- Closes the gap between two hull shells on a small ROV, and holds its deck fittings.
- Datum: hull axis; x aft, y to starboard, z up.
- Shells end at x = 100 and 140: outside radius 65, inside 61.8, with blocks 94 wide up to z 65.5 and 110 wide down to z -55. The band centres both.
- It slides lengthwise, with its fittings on, over two 10 mm frames of 58 mm radius at x 100 and 130. These have flats at z ±63.1, within 19 mm of the middle, and lugs of 4 mm radius at y ±40.3, z 58 and y ±48.3, z -48.3.
- A fin's feet, 9.4 x 10, reach the frames at x 105 and 135.
- A belly plate lies at z -65.5; its four M4 screws pass at x 105 and 135, y ±7.
- Fittings: M12 sockets at x 115, y ±26, with 18 mm flanges; an M3 screw at x 134, y 26. The sockets' threads are 5 mm long, with nuts 14 across and 2 thick. The M3 screw's is 6 mm long, with a nut 5.5 across and 2.4 thick.
- Loads: plugging by hand. Sea water. 200 a year.

The frames take the fin's and the belly's loads, so this is a cover with a 2.4 mm wall. That wall just fills the space between the frames' flats and the deck, and leaves at least 0.3 mm round the lugs.

Four short lips at each end enter the shells by 3 mm, with 0.2 mm of radial play. They stand inside the wall at both ends and would trap a plain mould core. At 200 a year, printing in PA12 costs less than a collapsing core. The band is printed standing on its end, then painted. Printing can add 0.3 mm to its length and paint 0.1 mm, so a wall of the full 40 mm could hold the shells 0.4 mm off the frames' lugs, to which they are screwed. Each end of the wall therefore stands 0.2 mm back from its shell, and so do the lips' shoulders, which also face the shells' ends. The wall is 39.6 mm long, and at its longest just fills the gap.

A socket's thread has 5 mm for grip and nut. Plinths 3 mm high give the grip above the deck, and hexagonal pockets through the wall hold the nuts. The socket nuts then stay within the wall, so the band slides over the frames with its sockets fitted. The M3 screw's tip stands 0.6 mm out of the wall, but beside the frames' flats, where it clears them by 2 mm.

Two notches, 10 mm long from the band's ends and 10.8 mm wide, let the fin's feet through without touching. Four 4.5 mm holes pass the belly screws, which also hold the band.

CAD program (build123d, mm):

```python
"""Mid band."""

from collections import namedtuple
from build123d import *

HULL_R = 65
WALL, BAND_WALL = 3.2, 2.4  # of the shells, and of this band
BAND_FROM = 100
BAND_TO = 140
DECK = 65.5  # the flat on the back, and its twin under the belly
Pad = namedtuple("Pad", "half root crest front back")  # half width; z of root and crest; x of both at each end
TOP_PAD, LOW_PAD = Pad(47, 40, DECK, (72, 80), (166, 158)), Pad(55, -28, -55, (78, 86), (168, 159))
PAD_EDGE = 2
LIPS = [(12, 32), (148, 168), (-74, -62), (-118, -106)]  # arcs of the band's lips, which centre the shells
SOCKET_X, SOCKET_Y, PLINTH = 115, 26, 3
THUMB_X = 134
DECK_GRIP = 3  # plinth between each fitting and its nut
FIN_T = 10
FIN_GRIP = 2
FIN_SEAT_W = FIN_T + 0.8
PRINT_PLAY = 0.2
SEAM_PLAY = 0.2  # to the shell at each end, for what printing and paint add to the length
SADDLE_T = 10
SADDLE_X = (BAND_FROM, BAND_TO - SADDLE_T)
BELLY_SCREW_Y = 7
THREADS = {2: (0.4, 2.4), 2.5: (0.45, 2.9), 3: (0.5, 3.4), 4: (0.7, 4.5), 10: (1, 10.2)}  # pitch, clearance hole
NUTS = {2.5: (5, 2), 3: (5.5, 2.4), 12: (14, 2)}  # ISO 4032, and an M12 x 1 panel nut: across flats, height
UNDER = (Align.CENTER, Align.CENTER, Align.MAX)
LENGTHWISE = Plane((0, 0, 0), x_dir=(0, 0, 1), z_dir=(0, 1, 0))  # sketches of z and radius
SIDES = (-1, 1)  # port, starboard


def seat(at, out):
    """Where a screw's head bears: its z points out of the hole."""
    return Location(Plane(at, z_dir=out))


def half_section(corners, curve=(), plane=LENGTHWISE):
    """A profile to revolve: a smooth curve, closed by straight lines through the corners."""
    with BuildSketch(plane) as profile:
        with BuildLine():
            if curve:
                Spline(*curve)
                Polyline(curve[-1], *corners, curve[0])
            else:
                Polyline(*corners, close=True)
        make_face()
    return profile.sketch


def holes(places, d, depth):
    with Locations(*places):
        Cylinder(d / 2, depth, align=UNDER, mode=Mode.SUBTRACT)


def posts(places, d, height):
    with Locations(*places):
        Cylinder(d / 2, height, align=UNDER)


FIN_SCREWS = [Pos(x + SADDLE_T / 2, 0, DECK + FIN_GRIP) for x in SADDLE_X]
BELLY_SCREWS = [(x + SADDLE_T / 2, s * BELLY_SCREW_Y) for x in SADDLE_X for s in SIDES]


def band_section(inset):
    with BuildSketch(Plane.YZ.offset(BAND_FROM + SEAM_PLAY)) as section:
        for pad in (TOP_PAD, LOW_PAD):
            with Locations((0, (pad.root + pad.crest) / 2)):
                RectangleRounded(2 * (pad.half - inset), abs(pad.crest - pad.root) - 2 * inset, PAD_EDGE)
        Circle(HULL_R - inset)
        with Locations((0, inset - DECK)):
            Rectangle(30 - 2 * inset, 20, align=(Align.CENTER, Align.MIN))  # flat for the belly plate
    return section.sketch


def deck_fittings():
    """Place, thread and plinth of the two sockets and of the thumb screw."""
    return [*[(Pos(SOCKET_X, s * SOCKET_Y, DECK + PLINTH), 12, 21) for s in SIDES], (Pos(THUMB_X, SOCKET_Y, DECK + PLINTH), 3, 10)]


inner, length = HULL_R - WALL, BAND_TO - BAND_FROM - 2 * SEAM_PLAY
with BuildPart() as band:
    extrude(band_section(0), length, dir=(1, 0, 0))
    extrude(band_section(BAND_WALL), length, dir=(1, 0, 0), mode=Mode.SUBTRACT)
    for x, way in ((BAND_FROM, -1), (BAND_TO, 1)):
        lip = [(x - 4 * way, HULL_R - 1), (x - 4 * way, inner + 0.2), (x - 2 * way, inner - 2), (x + 3 * way, inner - 2), (x + 3 * way, inner - 0.7),
               (x + 2.5 * way, inner - PRINT_PLAY), (x - SEAM_PLAY * way, inner - PRINT_PLAY), (x - SEAM_PLAY * way, HULL_R - 1)]
        for start, end in LIPS:
            revolve(half_section(lip, plane=Plane.XY).rotate(Axis.X, start), Axis.X, end - start)
    for place, d, plinth in deck_fittings():
        posts([place], plinth, PLINTH)
        holes([place], d + 2 * PRINT_PLAY, DECK_GRIP)
        with BuildSketch(place * Pos(0, 0, -DECK_GRIP)):
            RegularPolygon(NUTS[d][0] / 2 + PRINT_PLAY, 6, major_radius=False)  # holds the nut
        extrude(amount=DECK_GRIP - PLINTH - BAND_WALL, mode=Mode.SUBTRACT)
    with Locations(*FIN_SCREWS):
        Box(SADDLE_T + 2 * PRINT_PLAY, FIN_SEAT_W, 10, align=UNDER, mode=Mode.SUBTRACT)  # notches for the fin's feet
    holes([seat((x, y, -DECK), (0, 0, -1)) for x, y in BELLY_SCREWS], THREADS[4][1], 4)

result = band.part
```
